After assembly, a magnet rotor must be balanced at both ends. Each end gets a ring that takes small amounts of balancing putty.

- The shaft's seat is 21.94 mm across; the ring is bonded to it.
- The front ring fills the 3 mm between a 26 mm shaft collar and the ends of the magnets. The rear ring is the same part.
- The magnets' crowns lie on a 39 mm circle. A glass-fibre band is wound over magnets and rings in one run and bonded to both.
- The putty must be reachable from outside, past the collar.
- The rear bearing, 35 mm across, sits 1 mm behind the rear ring; its outer ring stands still.
- The ring must not lead magnetic flux from one pole to the next.
- Speed is up to 5,000 rpm.
- Two go into each motor: 40,000 a year.

Flux must not pass, which rules out plain steel. Brass C360 is non-magnetic and cuts freely, so the ring is turned and parted from hollow bar, which wastes little of the middle.

The outside is 38.96 mm, just under the magnets' circle, so the band runs on without a step. The bore is 22 mm and leaves 0.03 mm a side for adhesive. A 0.4 mm chamfer on one face leads the ring onto the shaft.

Twelve 3 mm holes go right through on a radius of 15.5 mm. Their inner edges lie at 14 mm, outside the collar's 13 mm, so the collar leaves all of them open to the putty. The rear bearing reaches out to 17.5 mm and covers the rear ring's holes, whose outer edges lie at 17 mm. The rotor must therefore be balanced on its bare journals before that bearing goes on, with the putty no higher than the ring's face, so that it cannot rub on the bearing. Twelve places let the correction be set every 30°, and about 5 mm of metal remains between neighbours.

The model, in CadQuery:

```python
"""Balance ring."""

import cadquery as cq

RING_D, RING_BORE, RING_T, RING_HOLE, RING_HOLES, RING_HOLE_R, RING_CHAMFER = 38.96, 22, 3, 3, 12, 15.5, 0.4

ring = (
    cq.Workplane("XY")
    .circle(RING_D / 2)
    .circle(RING_BORE / 2)
    .extrude(RING_T)
    .faces(">Z")
    .edges()
    .chamfer(RING_CHAMFER)
    .faces(">Z")
    .workplane()
    .polarArray(RING_HOLE_R, 0, 360, RING_HOLES)  # for balancing putty
    .hole(RING_HOLE)
)

result = ring
```
